We need a pocket that takes one forklift tine, so that a 1,300 kg robot can be lifted and moved. The robot stands on two parallel steel floor beams, each 110 mm wide and 30 thick, with their centres 420 apart. The pocket lies across both, on their top faces, near their ends. The beams end 610 mm from the robot's axis, and floor anchors stand in them at 370. Keep 35 mm clear of the anchors' centres, and don't pass the beam ends by more than 20.

The tine is 150 wide and 60 thick. Count on 8.5 kN upward on one pocket, as the load is seldom shared evenly. It lives on a shop floor with coolant and scale. 120 a year.

The pocket has to guide a tine and pass 8.5 kN from its roof down to the beams. A closed rectangular tube does both in one piece, so I saw it from 200 x 100 x 5 hollow section in S235, which welds easily to the beams. Bending a channel would add work and leave an open side.

The opening is 190 x 90, which gives the tine 20 mm on each side and 30 in height. With the tine centred, each half of the load acts 20 mm from a wall. Over the full length that is 4,250 x 20 / (600 x 5² / 6) = 34 MPa in the roof.

The length of 600 covers the beams' outer edges, 530 apart, and leaves 35 mm at each end for a weld. At 200 wide it fits between the anchors' clearance and the beam ends. The edges of both mouths are broken, and paint protects it.

The model, in build123d:

```python
"""Fork pocket. The origin is the tube's centre, midway between the beams, 510 mm from the robot's axis and 50 above the beams' top faces.
The tine enters along y, and z is up."""

from build123d import *

POCKET_WIDE = 200
POCKET_HIGH = 100
POCKET_WALL = 5
POCKET_LENGTH = 600
POCKET_CORNER = 10

with BuildPart() as pocket:
    with BuildSketch(Plane.XZ):
        RectangleRounded(POCKET_WIDE, POCKET_HIGH, POCKET_CORNER)
        RectangleRounded(POCKET_WIDE - 2 * POCKET_WALL, POCKET_HIGH - 2 * POCKET_WALL, POCKET_CORNER - POCKET_WALL, mode=Mode.SUBTRACT)
    extrude(amount=POCKET_LENGTH / 2, both=True)

result = pocket.part
```
